Where the tether leaves our intestinal crawler, the stiff tail ends and a soft tube begins. The tube must not kink there. When the robot is drawn out backward, the thin film sleeve ahead of this spot must not catch on the gut either.

Positions run rearward from the sleeve's rear rim, in mm:

- the sleeve is 12.8 across at its taped rim and slides forward and back, so don't touch it
- a hard collar, 10 across, from 0.5 to 3, with a barb of 10.4 at 2
- the tether's bound end, up to 10 across, to 7.5
- then the tether narrows, and is 7 across from 11.5 on

Stay below 15 across, and end within 20 of the rim. A cord inside takes the tether's pull, so none of it comes to you. The part touches tissue. One per robot, 60 robots a year.

It has to bend with the tube and be gentle to the gut, so it is Shore 30 A silicone, 13.5 mm long.

The front face starts 0.5 mm behind the sleeve's rim and is 12.9 mm across, slightly wider than the rim. From there the outside falls away as a cone. Drawn out backward, the cone opens the gut, and the rim follows in its shadow.

The front bore is 9.7 mm. It stretches 3% onto the 10 mm collar and grips ahead of the barb. The bore then narrows to 6.8 mm and holds the 7 mm tube over the last 2.5 mm.

From 1.0 mm where the narrow bore begins, the wall thins to 0.5 mm at the rear lip, so stiffness fades out along the tube and doesn't end at a step.

Outside and bore both narrow only toward the rear. It can therefore be moulded between two plates, parted at the front face, and drawn along the axis without a split line on the cone.

The model, in FreeCAD:

```python
"""Strain relief. Shore 30 A. It lies wholly behind the sleeve, and carries none of the tether's pull. Its cone, a little wider than the sleeve's rim, leads the robot in when it is drawn out.
x runs rearward, and the sleeve's rear rim lies at x = 20."""

import FreeCAD as App
import Part
from FreeCAD import Vector

SLEEVE_LENGTH = 20
STRETCH = 0.2
WIDE_STRETCH = 0.3
STROKE = 13
STOP_X = 5.5  # a shoulder inside the tail, where a sliding ring ends its stroke
STOP_LENGTH = 2.5
HOME_X = STOP_X + STROKE  # that ring's front face at rest
GLAND_X = HOME_X + STOP_LENGTH
SEAL_ROOM = 1.3
GLAND_FLANGE = 0.6
GLAND_SPIGOT = 0.9
GLAND_FLOOR = 0.7
SEAL_X = GLAND_X + GLAND_FLANGE + GLAND_SPIGOT
SEAT_X, SEAT_LENGTH = SEAL_X + SEAL_ROOM + GLAND_FLOOR, 3  # where a tube inside the tether is seated in the tail
BOOT_X, BOOT_COLLAR_D = SLEEVE_LENGTH + 0.5, 10
REAR_X = SEAT_X + SEAT_LENGTH
JACKET_D = 7
NECK_X = REAR_X + 4
BOOT_GRIP, BOOT_WALL = 2.5, 0.7
FAIRING_D, FAIRING_LAND = 12.9, 0.5


def outline(*points):
    """Half of a round piece's section, as (x, diameter)."""
    corners = [Vector(x, d / 2, 0) for x, d in points]
    return Part.Face(Part.makePolygon(corners + corners[:1]))


def boot_bore():
    wide, narrow = BOOT_COLLAR_D - WIDE_STRETCH, JACKET_D - STRETCH
    return [(BOOT_X, wide), (REAR_X, wide), (NECK_X, narrow), (NECK_X + BOOT_GRIP, narrow)]


def boot_skin():
    waist, neck = BOOT_COLLAR_D - WIDE_STRETCH + 2 * BOOT_WALL, JACKET_D - STRETCH + 2 * BOOT_WALL
    return [(BOOT_X, FAIRING_D), (BOOT_X + FAIRING_LAND, FAIRING_D), (REAR_X, waist), (NECK_X + BOOT_GRIP / 2, neck), (NECK_X + BOOT_GRIP, neck - BOOT_WALL / 2)]


boot = outline(*boot_bore(), *reversed(boot_skin())).revolve(Vector(0, 0, 0), Vector(1, 0, 0), 360)

result = boot
Part.show(result)
```
